Two fingers hook behind this handle to draw a 0.9 kg power supply out of a running server, with up to 100 N straight forward at its middle. From the case's lower left front corner (x right, z up, mm), its left end meets a steel tongue at x 0 to 0.8, 8.4 high about z 19.25, which reaches 7.7 in front of the face and has a countersunk hole for a 3 mm screw 4 out; its right end meets an M3 thread in the face at x 49.4, z 13. A wire fan guard between them stands 4.4 proud, a lamp at x 48.2, z 30.3 must stay visible, the mains inlet's flange begins at x 54.9, and a cable tray runs 32 in front; warm air blows through it, and 200,000 are made a year.

PA6-GF30 V0, injection moulded, makes the whole U with both its fixings in one shot. The mould parts on the middle plane; one slide forms the tongue's channel and screw hole, another the hole in the foot.

The U spans x 1.7 to 54 and reaches 29 mm, 3 mm short of the tray. Its band is 8.6 mm deep, which leaves 16 mm for fingers over the guard: usable, but tight for large hands.

The band is 5 mm thick, pocketed from both sides to a 2 mm web with 1.3 mm rims and ribs, so that walls stay thin and even. With 100 N on a 43.7 mm span the section of 49 mm³ sees 22 MPa.

At the left a channel in a block takes the tongue with 0.15 mm of play above and below, and a 6.6 mm boss takes a thread-forming screw, loaded across its axis. At the right a 2 mm foot drops to the M3 thread, well below the lamp, with a gusset on each side against bending.

The model, in CadQuery:

```python
"""Handle. z = 0 is its middle plane, where the mould parts."""

import math

import cadquery as cq

H = 38.5
T = 0.8
MID = H / 2
M3_FREE = 3.4
GRIP_X, GRIP_REACH, GRIP_BAND, GRIP_T, GRIP_R = (1.7, 54), 29, 8.6, 5, 16
GRIP_RIM, GRIP_RIB, GRIP_WEB, GRIP_PITCH, GRIP_DRAFT = 1.3, 1.3, 2, 9.1, 1
BLOCK, BOSS_D, BOSS_X = (3.2, 7.7, 11.6), 6.6, 8.4  # left end
TONGUE_H, HANDLE_SCREW_Y, PILOT = 8.4, -4, 2.5  # the cover's tongue lies in the block
FOOT_T, FOOT_Z, FOOT_SCREW, GUSSET = 2, 9.5, (49.4, 13), (1.2, 6)


def block(x, y, z):
    return cq.Workplane(origin=(x[0], y[0], z[0])).box(x[1] - x[0], y[1] - y[0], z[1] - z[0], centered=False)


def grip_outline(inset, z):
    r = GRIP_R - inset
    return (
        cq.Workplane(origin=(0, 0, z))
        .moveTo(GRIP_X[0] + inset, 0)
        .lineTo(GRIP_X[0] + inset, knee)
        .tangentArcPoint((r, -r))
        .lineTo(GRIP_X[1] - GRIP_R, inset - GRIP_REACH)
        .tangentArcPoint((r, r))
        .lineTo(GRIP_X[1] - inset, 0)
        .close()
    )


def foot_outline(inset):
    """Foot and gussets, seen along z."""
    x0, x1 = GRIP_X[1] - foot_w, GRIP_X[1]
    return [
        (x0 + inset, -inset),
        (x0 + inset, inset - GUSSET[1]),
        (x0 + GUSSET[0] - inset, inset - GUSSET[1]),
        (x0 + GUSSET[0] - inset, inset - FOOT_T),
        (x1 - GUSSET[0] + inset, inset - FOOT_T),
        (x1 - GUSSET[0] + inset, inset - GUSSET[1]),
        (x1 - inset, inset - GUSSET[1]),
        (x1 - inset, -inset),
    ]


def handle_cores():
    """The tongue's channel with its screw hole, and the hole in the foot."""
    channel = block((-1, T), (-BLOCK[1] - 1, 1), (-TONGUE_H / 2 - 0.15, TONGUE_H / 2 + 0.15))
    pilot = cq.Workplane("YZ").moveTo(HANDLE_SCREW_Y, 0).circle(PILOT / 2).extrude(BOSS_X)
    foot_hole = cq.Workplane("XZ").moveTo(FOOT_SCREW[0], FOOT_SCREW[1] - MID).circle(M3_FREE / 2).extrude(FOOT_T)
    return channel.union(pilot), foot_hole


middle, knee = sum(GRIP_X) / 2, GRIP_R - GRIP_REACH
foot_w, foot_h = 2 * (GRIP_X[1] - FOOT_SCREW[0]), MID - FOOT_Z

handle = (
    grip_outline(0, -GRIP_T / 2)
    .extrude(GRIP_T)
    .cut(grip_outline(GRIP_BAND, -GRIP_T / 2).extrude(GRIP_T))
    .faces("|Z")
    .edges("not >Y")
    .fillet(0.7)
)

pockets = (
    grip_outline(GRIP_RIM, GRIP_WEB / 2)
    .extrude(GRIP_T)
    .cut(grip_outline(GRIP_BAND - GRIP_RIM, GRIP_WEB / 2).extrude(GRIP_T))
    .cut(
        cq.Workplane()
        .pushPoints([(middle + i * GRIP_PITCH, -GRIP_REACH) for i in (-1, 0, 1)])
        .rect(GRIP_RIB, 2 * GRIP_BAND)
        .extrude(2 * GRIP_T)
    )
)
for x, angle in ((GRIP_X[0] + GRIP_R, 222), (GRIP_X[1] - GRIP_R, -42), (GRIP_X[1] - GRIP_R, 0)):
    rib = (
        cq.Workplane()
        .transformed(offset=(x, knee, 0), rotate=(0, 0, angle))
        .box(GRIP_R, GRIP_RIB, 4 * GRIP_T, centered=(False, True, True))
    )
    pockets = pockets.cut(rib)
for x, y in ((GRIP_X[0], BLOCK[1] + 1.8), (GRIP_X[1], FOOT_T + 0.4)):
    pockets = pockets.cut(cq.Workplane(origin=(x, 0, 0)).box(2 * GRIP_BAND, 2 * y, 4 * GRIP_T))
handle = handle.cut(pockets).cut(pockets.mirror("XY"))
handle = handle.cut(block((0, 2 * GRIP_BAND), (-BLOCK[1], 0), (-GRIP_T, GRIP_T)))

# left end: block, collar and screw boss
end_block = (
    cq.Workplane()
    .moveTo(BLOCK[0] / 2, -BLOCK[1] / 2)
    .rect(*BLOCK[:2])
    .extrude(BLOCK[2] / 2, taper=GRIP_DRAFT)
)
collar = (
    cq.Workplane()
    .moveTo(GRIP_X[0] + GRIP_BAND / 2, -BLOCK[1])
    .rect(GRIP_BAND, 1.8)
    .extrude(BOSS_D / 2 + 0.2, taper=GRIP_DRAFT)
)
for half in (end_block, collar):
    handle = handle.union(half).union(half.mirror("XY"))
boss = (
    cq.Workplane("YZ", origin=(T, 0, 0))
    .moveTo(HANDLE_SCREW_Y, 0)
    .circle(BOSS_D / 2)
    .extrude(BOSS_X - T)
)
handle = handle.union(boss)

# right end: foot and gussets
foot = (
    cq.Workplane(origin=(0, 0, -foot_h))
    .polyline(foot_outline(foot_h * math.tan(math.radians(0.6))))
    .close()
    .workplane(offset=foot_h)
    .polyline(foot_outline(0))
    .close()
    .loft(ruled=True)
)
gusset_slope = (
    cq.Workplane("YZ", origin=(GRIP_X[1] - foot_w, 0, 0))
    .polyline([(-GUSSET[1], -GRIP_T / 2), (-GUSSET[1], -foot_h), (-FOOT_T - 0.6, -foot_h)])
    .close()
    .extrude(foot_w)
)
handle = handle.union(foot).cut(gusset_slope)

for core in handle_cores():
    handle = handle.cut(core)

result = handle
```
